- Carries one customer jaw on an air gripper and slides 8 mm outward. Heights in mm from the floor of the guide, distances from the gripper's axis, closed.
- Guide, hard-anodised aluminium: T-slot 24 wide and 11 high, with a 12 wide opening above.
- Cover: underside at height 16.5; it leaves the slot open from 14 outward.
- Jaw: seats at height 22; two M5 screws at 20.5 and 37.5, a 6 mm key midway.
- Drive: a cam moves 10.8 along the axis. Its T rib, 8.0 wide and 2.9 thick on a neck 4.0 wide and 3.4 long, leans 37° toward the axis going forward. The rib's outer face is at 16.4 at its top, height 5.4. It enters from the front at assembly.
- Loads at 0.6 MPa: 644 N at the jaw, height 42; the rib pulls with 875 N along the axis. Both double if this finger meets the work alone.
- Greased once, dry indoor air.
- 2,400 a year.

The rib pulls on two narrow lips while it slides, so I choose 42CrMo4, milled from square bar, hardened, and ground on guides, pads and key groove.

The T groove is 8.4 wide and 3 deep behind a 4.4 throat, with lips 3 thick. The rib hooks 1.8 mm on each side. Closed, 6.7 mm of its length is engaged: 875 / sin 37° = 1,454 N over 3.6 × 6.7 mm gives 60 MPa, or 120 MPa if this finger takes the whole pull. A wheel can't reach under the lips, so the groove is milled to size before hardening and has 0.1 mm of play. A channel in its floor holds grease, and a 45° funnel at the front leads the rib in.

Stem and flange are 0.04 mm under the slot, at 11.96 wide and 10.96 high. The flange's top falls away at 15° at its inner end, so that it rides up on the grease. The part that runs under the cover stays 0.3 mm below it.

CAD program (OpenSCAD, mm):

```openscad
/*
Finger: x from the inner end of its pads, 15 mm from the gripper's axis when closed; z from its sole, 0.02 mm above the guide's floor.

A size that ends in _Z is measured from the gripper's rear face.
*/

$fn = 96;
EPS = 0.01;

WEDGE_ANGLE = 37;  // from the axis
SLOPE = tan(WEDGE_ANGLE);
SLANT = cos(WEDGE_ANGLE);
FIT = 0.04;  // running play of the guides, after grinding and coating
DEBURR = 0.2;  // edges of the pads and mouths of the threads
LEAD = 0.5;  // lead-in chamfers
BODY_L = 62;
SLOT_W = 12;
TEE_H = 11;
TEE_Z = 44;
COVER_T = 1.5;
COVER_Z = BODY_L - COVER_T;
PAD_Z = 66;
SOLE_Z = TEE_Z + FIT / 2;
FINGER_H = PAD_Z - SOLE_Z;
PADS_L = 28;
STEM_W = SLOT_W - FIT;
FLANGE_W = 23.5;
FLANGE_H = TEE_H - FIT;
DECK_GAP = 0.3;
DECK_H = COVER_Z - DECK_GAP - SOLE_Z;  // the part under the cover
KEY_W = 6;  // H9, for the jaw's key
KEY_DEPTH = 3;
JAW_THREAD = 5;  // M5 x 0.8
JAW_CORE = 4.2;  // tap drill
JAW_PITCH = 17;
JAW_THREAD_L = 10;
JAW_DRILL_L = 12.5;
JAW_HOLES = [for (side = [-1, 1]) [PADS_L / 2 + side * JAW_PITCH / 2, 0]];
RAMP_X = -2;  // where the sloping end meets the sole
NOSE_X = -12.5;
LIP_T = 3;  // T groove of the wedge, square to the slope
HOOK_T = 3;
HOOK_W = 8.4;
THROAT_W = 4.4;
GREASE_W = 3;  // channel in the groove's floor
GREASE_DEPTH = 0.3;
LIP_X = RAMP_X + LIP_T / SLANT - DECK_H * SLOPE;  // where the lips meet the deck
FUNNEL_SIDE = 0.6;  // lead-in for the rib round the groove's mouth
FUNNEL_FLOOR = 1.5;
FUNNEL_R = 1.6;
FUNNEL_X = [LIP_X + 0.1, LIP_X + HOOK_T / SLANT + FUNNEL_FLOOR];
RUN_IN_X = -8;  // the flange's top falls away toward its nose, and so rides on the grease
RUN_IN_ANGLE = 15;
DRILL_POINT = 140;

fall = (RUN_IN_X - NOSE_X) * tan(RUN_IN_ANGLE);


// A centred rectangle with chamfered corners.
module chamfered_rectangle(w, h, c) {
    hull() {
        square([w - 2 * c, h], center = true);
        square([w, h - 2 * c], center = true);
    }
}

// A YZ profile, extruded forward from x.
module along_x(x, length) {
    translate([x, 0, 0])
        rotate([90, 0, 90])
            linear_extrude(length)
                children();
}

// An XZ profile, extruded to both sides.
module across(width) {
    rotate([90, 0, 0])
        linear_extrude(width, center = true)
            children();
}

// A bar from the nose to the end of the pads, with chamfered upright edges.
module bar(w, h) {
    translate([(NOSE_X + PADS_L) / 2, 0, 0])
        linear_extrude(h)
            chamfered_rectangle(PADS_L - NOSE_X, w, LEAD);
}

// A drilled hole from z = 0 downward, tapped or reamed to d over length, with a chamfered mouth.
module blind_hole(d, length, core, drill_l, point = DRILL_POINT) {
    tip = core / 2 / tan(point / 2);
    rotate_extrude()
        polygon([
            [0, -drill_l - tip],
            [core / 2, -drill_l],
            [core / 2, -length],
            [d / 2, -length],
            [d / 2, -DEBURR],
            [d / 2 + DEBURR, 0],
            [d / 2 + DEBURR, EPS],
            [0, EPS]
        ]);
}

module flange() {
    intersection() {
        bar(FLANGE_W, FLANGE_H);
        along_x(NOSE_X, PADS_L - NOSE_X)
            translate([0, FLANGE_H / 2])
                chamfered_rectangle(FLANGE_W, FLANGE_H, LEAD);
        // Run-in on each side of the stem
        across(2 * FLANGE_W)
            polygon([
                [NOSE_X, 0],
                [PADS_L, 0],
                [PADS_L, FLANGE_H],
                [RUN_IN_X, FLANGE_H],
                [NOSE_X, FLANGE_H - fall]
            ]);
    }
}

module stem() {
    difference() {
        bar(STEM_W, FINGER_H);
        // Broken edges along the pads
        along_x(-EPS, PADS_L + 2 * EPS)
            for (side = [-1, 1])
                translate([side * STEM_W / 2, FINGER_H])
                    circle(DEBURR, $fn = 4);
    }
}

// Side outline: the sloping end, the step under the cover and the key groove
module outline() {
    key_x = [PADS_L / 2 - KEY_W / 2, PADS_L / 2 + KEY_W / 2];
    polygon([
        [RAMP_X, 0],
        [PADS_L - LEAD, 0],
        [PADS_L, LEAD],
        [PADS_L, FINGER_H - LEAD],
        [PADS_L - LEAD, FINGER_H],
        [key_x[1] + DEBURR, FINGER_H],
        [key_x[1], FINGER_H - DEBURR],
        [key_x[1], FINGER_H - KEY_DEPTH],
        [key_x[0], FINGER_H - KEY_DEPTH],
        [key_x[0], FINGER_H - DEBURR],
        [key_x[0] - DEBURR, FINGER_H],
        [DEBURR, FINGER_H],
        [0, FINGER_H - DEBURR],
        [0, DECK_H],
        [NOSE_X, DECK_H],
        [NOSE_X, (RAMP_X - NOSE_X) / SLOPE]
    ]);
}

// A slot along the slope, between two depths square to it.
module slope_slot(w, from, to) {
    translate([-2 * FINGER_H, -w / 2, from])
        cube([4 * FINGER_H, w, to - from]);
}

// T groove for the cam's rib
// No wheel reaches under the lips: the groove is milled to size before hardening, and has play for it
module wedge_groove() {
    translate([RAMP_X, 0, 0])
        rotate([0, 90 - WEDGE_ANGLE, 0]) {
            slope_slot(THROAT_W, -1, LIP_T + HOOK_T / 2);
            slope_slot(HOOK_W, LIP_T, LIP_T + HOOK_T);
            slope_slot(GREASE_W, LIP_T + HOOK_T / 2, LIP_T + HOOK_T + GREASE_DEPTH);
        }
}

// Lead-ins on the deck: a funnel for the rib, and chamfers on the throat for its neck
module lead_ins() {
    hull()
        for (x = [FUNNEL_X[0] + FUNNEL_R, FUNNEL_X[1] - FUNNEL_R], side = [-1, 1])
            translate([x, side * (HOOK_W / 2 + FUNNEL_SIDE - FUNNEL_R), DECK_H - FUNNEL_FLOOR])
                cylinder(h = FUNNEL_FLOOR + EPS, r1 = FUNNEL_R - FUNNEL_FLOOR, r2 = FUNNEL_R + EPS);
    along_x(NOSE_X - EPS, FUNNEL_X[0] + FUNNEL_R - NOSE_X + EPS)
        translate([0, DECK_H])
            circle(THROAT_W / 2 + FUNNEL_SIDE, $fn = 4);
}

module finger() {
    difference() {
        intersection() {
            // T section
            union() {
                flange();
                stem();
            }
            across(2 * FLANGE_W)
                outline();
        }
        for (p = JAW_HOLES)
            translate([p[0], p[1], FINGER_H])
                blind_hole(JAW_THREAD, JAW_THREAD_L, JAW_CORE, JAW_DRILL_L);
        wedge_groove();
        lead_ins();
    }
}

finger();
```
